- Job: guide and seal the piston rod where it leaves a small air cylinder, and stop the piston at the end of its stroke.
- Rod: 29.9 mm, hard anodised aluminium, sliding 20 mm at about 60 mm/s, greased.
- Seal: O-ring 30 × 2.5 mm.
- Housing: an aluminium cover with a 40 mm H7 bore, 13 mm long overall. Its first 2 mm on the cylinder side are opened to 46 mm, and nothing may stand out there.
- Piston: arrives flat on the cylinder side with up to 5.5 kN, touching out to 44 mm diameter.
- Air at 7 bar on the cylinder side.
- 300 a year.

The rod slides and the piston knocks, so I choose phosphor bronze, turned from tube. Bore, seal groove and press seat are cut in one chucking to keep them concentric.

The seat is 40.06 mm for a press fit in the 40 mm bore, with a 1 mm lead-in. A 2 mm flange of 45.8 mm lies flush on the cylinder side. Both the air and the piston push it onto its shoulder, so the press fit doesn't have to hold them. Shear at the flange's root is 5,500 N / (π × 40 × 2 mm) = 22 MPa.

A 34 mm groove, 3.4 mm wide, sits at mid-length. It leaves 2.05 mm for the 2.5 mm cord, a squeeze of 18 %, with a bearing land on either side. The 30 mm bore starts with 0.1 mm of play, because pressing and the rod's coating take part of it.

CAD program (FreeCAD, mm):

```python
"""Rod bush."""

import math

import FreeCAD as App
import Part
from FreeCAD import Vector


def tan(degrees):
    return math.tan(math.radians(degrees))


EDGE = 0.5  # broken edges and the mouths of holes
LEAD = 1  # lead-in of pilots and seats
ROD_D = 30
BUSH_D, BUSH_L, BUSH_FLANGE_D, BUSH_FLANGE_T, BUSH_GRIP, BUSH_PLAY = 40, 13, 46, 2, 0.06, 0.2
ROD_GROOVE_W = 3.4
ROD_GROOVE_D = 34
NOSE_ANGLE = 30


def half_section(*points):
    """Half of a turned section through (radius, z) corners."""
    corners = [Vector(r, 0, z) for r, z in points]
    return Part.Face(Part.makePolygon(corners + corners[:1]))


r, bore, flange = (BUSH_D + BUSH_GRIP) / 2, ROD_D / 2, (BUSH_FLANGE_D - BUSH_PLAY) / 2
near, far = (BUSH_L - ROD_GROOVE_W) / 2, (BUSH_L + ROD_GROOVE_W) / 2
bush = half_section(
    (bore + EDGE, 0), (flange, 0), (flange, BUSH_FLANGE_T), (r, BUSH_FLANGE_T),
    (r, BUSH_L - LEAD), (r - LEAD * tan(NOSE_ANGLE), BUSH_L), (bore + EDGE, BUSH_L), (bore, BUSH_L - EDGE),
    (bore, far), (ROD_GROOVE_D / 2, far), (ROD_GROOVE_D / 2, near), (bore, near), (bore, EDGE),
).revolve(Vector(0, 0, 0), Vector(0, 0, 1), 360)

result = bush
Part.show(result)
```
